- Holds the replaceable seat of a glue valve up against the valve's body.
- Datum: the body's underside, 33 mm square, with M3 threads at 10.8 mm on either side of the axis.
- Seat: flange 13 mm across and 2 mm thick, lying against the datum. Below it is a 10 mm round body.
- A 12 mm nut that holds the dispensing tip starts 10 mm below the datum. Users tighten it by hand, and the seat must not turn with it.
- Load: 275 N from the needle and 32 N from the glue, both pushing the seat down.
- The valve works leaning, close to the part being glued, so little should stand out near the tip.
- The seat is changed on the bench with one hex key. 300 a year.

What matters is that the screws squeeze the seat and not the valve body. The counterbore for the flange is 13.4 mm across and 1.8 mm deep, for a 2 mm flange, so the plate hangs 0.2 mm clear of the body.

With two M3 screws at 1 kN each, friction on the upper face of the flange alone holds 0.15 x 2000 N x 5.3 mm = 1.6 N m, more than fingers put on a 12 mm nut. The working load of 307 N adds only 154 N a screw.

The plate is a 30 mm disc, turned from 6061 on both sides. A square one like the body would reach more than 22 mm at its corners instead of 15, and the lower edge is bevelled by 2 mm as well. It ends 7 mm below the body, 3 mm short of the nut.

The seat passes through a 10.5 mm hole. The screw heads are sunk from below, where a hex key reaches them.

CAD program (build123d, mm):

```python
"""Seat plate."""

from dataclasses import dataclass, replace
from build123d import *

Z = Vector(0, 0, 1)
ADD = Mode.ADD
CUT = Mode.SUBTRACT
CLEARANCE = {3: 3.4, 4: 4.5, 5: 5.5, 6: 6.6, 8: 9.0}
COUNTERBORE = {3: 6.2, 4: 7.8, 5: 9.5, 6: 11.0, 8: 14.5}
SUNK_HEAD = 2.24  # times the thread, ISO 10642


@dataclass(frozen=True)
class Fixing:
    """A pattern of like screws. points: the mouths of the threads; way: where the shanks point; grip: from there back to the heads."""
    kind: str
    d: int
    length: int
    grip: float
    way: Vector
    points: list

    @property
    def name(self):
        return f"{self.kind} screw M{self.d}x{self.length}"

    @property
    def heads(self):
        return [Vector(p) - self.way * self.grip for p in self.points]

    def moved(self, place):
        return replace(self, way=heading(place, self.way), points=[spot(place, p) for p in self.points])


def spot(place, point):
    return (place * Location(Vector(point))).position


def heading(place, way):
    return spot(place, way) - place.position


def aim(point, way, x=None):
    return Location(Plane(origin=point, z_dir=way, x_dir=x))


def both(half, middle=0):
    return (middle - half, middle + half)


def grid(xs, ys, zs):
    xs, ys, zs = (v if isinstance(v, (list, tuple)) else [v] for v in (xs, ys, zs))
    return [(x, y, z) for x in xs for y in ys for z in zs]


SEAT_FIX = Fixing("Cap", 3, 8, 3.5, Z, grid(0, both(10.8), 0))
SEAT_FLANGE = (13, 2)
SEAT_BODY = 10
SEAT_PLATE_D, SEAT_PLATE_T = 30, 7
SEAT_NIP = 0.2  # the plate stands off the fluid body, so that its screws clamp the seat's flange


def outline(corners, plane=Plane.XY):
    """A sketch through corners (u, v) or (u, v, radius)."""
    if sum(a[0] * b[1] - b[0] * a[1] for a, b in zip(corners, [*corners[1:], corners[0]])) < 0:
        corners = corners[::-1]
    with BuildSketch(plane) as sketch:
        Polygon(*[c[:2] for c in corners], align=None)
        for u, v, radius in (c for c in corners if len(c) == 3 and c[2]):
            fillet(sketch.vertices().sort_by_distance((u, v, 0))[0], radius)
    return sketch.sketch


def turned(profile, mode=ADD):
    """Revolves (radius, z) corners about z."""
    revolve(outline(profile, Plane.XZ), Axis.Z, mode=mode)


def rounds(d, points, way, length, mode=ADD):
    with Locations(*[aim(p, way) for p in points]):
        Cylinder(d / 2, length, align=(Align.CENTER, Align.CENTER, Align.MIN), mode=mode)


def disc(d, z0, z1, mode=ADD):
    rounds(d, [(0, 0, z0)], Z, z1 - z0, mode)


def drill(d, points, way, depth):
    rounds(d, points, way, depth, CUT)


def countersink(mouth, d, points, way):
    with Locations(*[aim(p, way) for p in points]):
        Cone(mouth / 2, d / 2 - 0.1, (mouth - d) / 2 + 0.1, align=(Align.CENTER, Align.CENTER, Align.MIN), mode=CUT)


def clear(fixing, sunk=0):
    """Clearance holes through the grip, with counterbores or countersinks for the heads."""
    drill(CLEARANCE[fixing.d], fixing.points, -fixing.way, fixing.grip)
    if fixing.kind == "Sunk":
        countersink(SUNK_HEAD * fixing.d, CLEARANCE[fixing.d], fixing.heads, fixing.way)
    elif sunk:
        drill(COUNTERBORE[fixing.d], fixing.heads, -fixing.way, sunk)


def solid_of(profile):
    return [(0, profile[0][1]), *profile, (0, profile[-1][1])]


SEAT_PLATE = [(SEAT_PLATE_D / 2 - 2, -SEAT_PLATE_T), (SEAT_PLATE_D / 2, 2 - SEAT_PLATE_T), (SEAT_PLATE_D / 2, -1), (SEAT_PLATE_D / 2 - 1 + SEAT_NIP, -SEAT_NIP)]

with BuildPart() as part:
    turned(solid_of(SEAT_PLATE))
    disc(SEAT_FLANGE[0] + 0.4, -SEAT_FLANGE[1], 0, CUT)
    disc(SEAT_BODY + 0.5, -SEAT_PLATE_T, 0, CUT)
    clear(SEAT_FIX, sunk=4)

result = part.part
```
